We need the fixed face of a pocket compass, 20,000 a year, with marks every 10° or finer, from a shop that engraves but can't print. Heights are from the case floor, which is flat for 23.5 mm inside a 32.4 mm bore and has a pip 0.9 mm across and 0.35 mm high at radius 10.8 mm, toward north; a 1.9 mm pivot rivet with a 2.8 mm collar holds the centre, and a 32 mm window has to rest at 6.3 mm under a 50 N thumb push. The needle's tips sweep a radius of 9.7 mm at 2.1 mm and dip to 0.54 mm when the compass is tilted, and a 3.2 mm rivet head on the north wall, centred at 2.8 mm, reaches in to radius 15.5 mm.

One dish can carry both the scale and the window, so no spacer is needed. It is pressed from 0.5 mm brass C260, which just clears the dipping needle, and painted black. The floor is 23.6 mm across; a 50° slope then clears the rivet head and leads to an upright 32 mm rim, skimmed to 6.3 mm as the window's seat.

The marks are 60° vees cut 0.15 mm deep through the paint. There are 72 ticks on the slope, one every 5°. They rise past the needle's level, which cuts parallax. Every third is long, and the cardinal ticks are three strokes wide. Sixteen rays mark the compass points on the floor.

Each cardinal point also has a 1 mm dot. The north one goes right through and drops over the pip, which fixes the dial's angle. The pip ends 0.15 mm below the face, so this dot looks as deep as the others.

The part in FreeCAD (millimetres):

```python
"""Dial."""

import FreeCAD as App
import Part
from FreeCAD import Vector
from math import cos, radians, sin, sqrt, tan

FLOOR_D, DIAL_SLOPE, DIAL_BEND_R = 23.6, 50, 1
DIAL_D, DIAL_H, DIAL_T = 32, 6.3, 0.5  # the upright rim carries the glass
MARK_ANGLE, MARK_DEPTH = 60, 0.15
TICKS, LONG_EVERY = 72, 3  # 5 degrees a division
LONG_FROM, SHORT_FROM, TICK_TO = 0.4, 1, 2.1  # up the slope from the floor
CARDINALS, BROAD_STEP = 4, 0.3  # a cardinal tick is three strokes wide
DOT_AT, DOT_D = 10.8, 1
RAYS, RAY_FROM, RAY_TO = 16, 2, 7.2  # the points of the compass as plain rays
CENTRE_HOLE = 2

UP = Vector(0, 0, 1)


def dish(wall, height):
    """The room inside the dial up to a height, grown by a wall."""
    floor = FLOOR_D / 2 + wall * tan(radians(DIAL_SLOPE / 2))
    rim, low = DIAL_D / 2 - DIAL_T + wall, DIAL_T - wall
    section = Part.Face(Part.makePolygon([
        Vector(0, 0, low),
        Vector(floor, 0, low),
        Vector(rim, 0, low + (rim - floor) * tan(radians(DIAL_SLOPE))),
        Vector(rim, 0, height),
        Vector(0, 0, height),
        Vector(0, 0, low),
    ]))
    room = section.revolve(Vector(0, 0, 0), UP, 360)
    # the bends at the foot and the head of the slope, not the top edge
    bends = [e for e in room.Edges
             if isinstance(e.Curve, Part.Circle) and e.Curve.Center.z < height - DIAL_BEND_R]
    return room.makeFillet(DIAL_BEND_R + wall, bends)


def tick_root(up):
    """The root of a tick, so far up the slope."""
    slope = radians(DIAL_SLOPE)
    return Vector(
        FLOOR_D / 2 + up * cos(slope) + MARK_DEPTH * sin(slope),
        0,
        DIAL_T + up * sin(slope) - MARK_DEPTH * cos(slope),
    )


def stroke(start, end, height=0.8):
    """An engraved vee with round ends, whose root runs outward from start to end."""
    run, flank = end - start, tan(radians(MARK_ANGLE / 2))
    radius = height * flank
    ahead = radius * flank * run.z / run.x
    aside = sqrt(radius**2 - ahead**2)
    section = Part.Face(Part.makePolygon([
        start,
        start + Vector(ahead, aside, height),
        start + Vector(ahead, -aside, height),
        start,
    ]))
    vee = section.extrude(run)
    # each cone has its seam turned inward, into the vee
    first = Part.makeCone(0, radius, height, start)
    last = Part.makeCone(0, radius, height, end).rotated(end, UP, 180)
    return vee.fuse([first, last])


def around(count, *shapes, start=0):
    """Copies of the shapes, evenly turned about the dial's axis."""
    turns = [start + i * 360 / count for i in range(count)]
    return [shape.rotated(Vector(0, 0, 0), UP, turn) for turn in turns for shape in shapes]


long, short = (stroke(tick_root(up), tick_root(TICK_TO)) for up in (LONG_FROM, SHORT_FROM))
ray = stroke(*(Vector(r, 0, DIAL_T - MARK_DEPTH) for r in (RAY_FROM, RAY_TO)))

dial = dish(DIAL_T, DIAL_H).cut(dish(0, DIAL_H))
dial = dial.cut(Part.makeCylinder(CENTRE_HOLE / 2, DIAL_T))
for k in range(LONG_EVERY):
    dial = dial.cut(around(TICKS // LONG_EVERY, short if k else long, start=k * 360 / TICKS))

broad = [long.translated(Vector(0, y, 0)) for y in (BROAD_STEP, -BROAD_STEP)]
dial = dial.cut(around(CARDINALS, *broad))
dot = Part.makeCylinder(DOT_D / 2, MARK_DEPTH, Vector(DOT_AT, 0, DIAL_T - MARK_DEPTH))
dial = dial.cut(around(CARDINALS, dot))
# the north dot goes through, for the case's pip
dial = dial.cut(Part.makeCylinder(DOT_D / 2, DIAL_T, Vector(-DOT_AT, 0, 0)))
dial = dial.cut(around(RAYS, ray))

result = dial
Part.show(result)
```
